Clean nitrogen for a coating process leaves a buffer tank on a cabinet roof. This pipe joins the tank's line to the line that feeds the process.

- Datum: top of the roof plate, at the first of two Ø19.05 holes. The second is 145 mm away.
- Both lines end below the plate, at 90 mm under the datum, pointing straight up. They are 19.05 × 1.6 mm tube, ready for orbital welding.
- The pipe passes up through one hole and down through the other, and is sealed to the plate at both.
- Between the holes, in line with them and 75 mm from the first, a 19.05 mm compressed-air pipe stands 260 mm above the plate. Its open end points up, and the site's air line is welded on there.
- Room above the plate: 450 mm.
- Flow about 60 l/min at 2 bar. No particles, no joints that can leak.
- 60 a year.

With no joints allowed, the pipe is one piece of tube, bent twice into an upside-down U.

It is 316L, 19.05 × 1.6 mm like the lines it meets, so the orbital welds join equal walls and the bore runs through without a step. It is electropolished to shed no particles. At 60 l/min and 2 bar the gas moves at about 1.7 m/s, so the bore is ample.

The legs are 145 mm apart and reach 90 mm below the plate, where the two lines end. Both bends have a radius of 38 mm, twice the tube's diameter. Between them 69 mm stay straight, which gives the bender's clamp a grip for the second bend. The legs are straight wherever they pass the plate or take a weld head. But the plate's holes have the tube's own 19.05 mm, and a stiff U will not enter two such holes at once. The plate's designer is therefore asked to open both to 20 mm; the seal weld then closes the gap of about 0.5 mm all round.

The top run's centreline lies 350 mm above the plate, so the pipe reaches 360 mm, within the room. It crosses right over the air pipe, 80 mm above its end, and must not be set lower. The site's air line cannot rise straight from there: it must turn aside, square to the loop. A bend of 38 mm radius takes 48 mm and the straight for its weld 25 mm, which leaves 7 mm. The cut length is about 992 mm. The model below is of the pipe alone; the air line's turn is asked of the designer of the site's piping.

The part in CadQuery (millimetres):

```python
"""Roof pipe loop."""

import cadquery as cq

GAS_BEND = 38
LOOP_WIDTH = 145
LOOP_HEIGHT = 350
ROOF_PIPE = 19.05
ROOF_PIPE_WALL = 1.6
PIPE_TAIL = 90

LOOP_ROUTE = (
    cq.Workplane("XZ")
    .moveTo(0, -PIPE_TAIL)
    .lineTo(0, LOOP_HEIGHT - GAS_BEND)
    .tangentArcPoint((GAS_BEND, LOOP_HEIGHT), relative=False)
    .lineTo(LOOP_WIDTH - GAS_BEND, LOOP_HEIGHT)
    .tangentArcPoint((LOOP_WIDTH, LOOP_HEIGHT - GAS_BEND), relative=False)
    .lineTo(LOOP_WIDTH, -PIPE_TAIL)
)

result = (
    cq.Workplane("XY", origin=(0, 0, -PIPE_TAIL))
    .circle(ROOF_PIPE / 2)
    .circle(ROOF_PIPE / 2 - ROOF_PIPE_WALL)
    .sweep(LOOP_ROUTE)
)
```
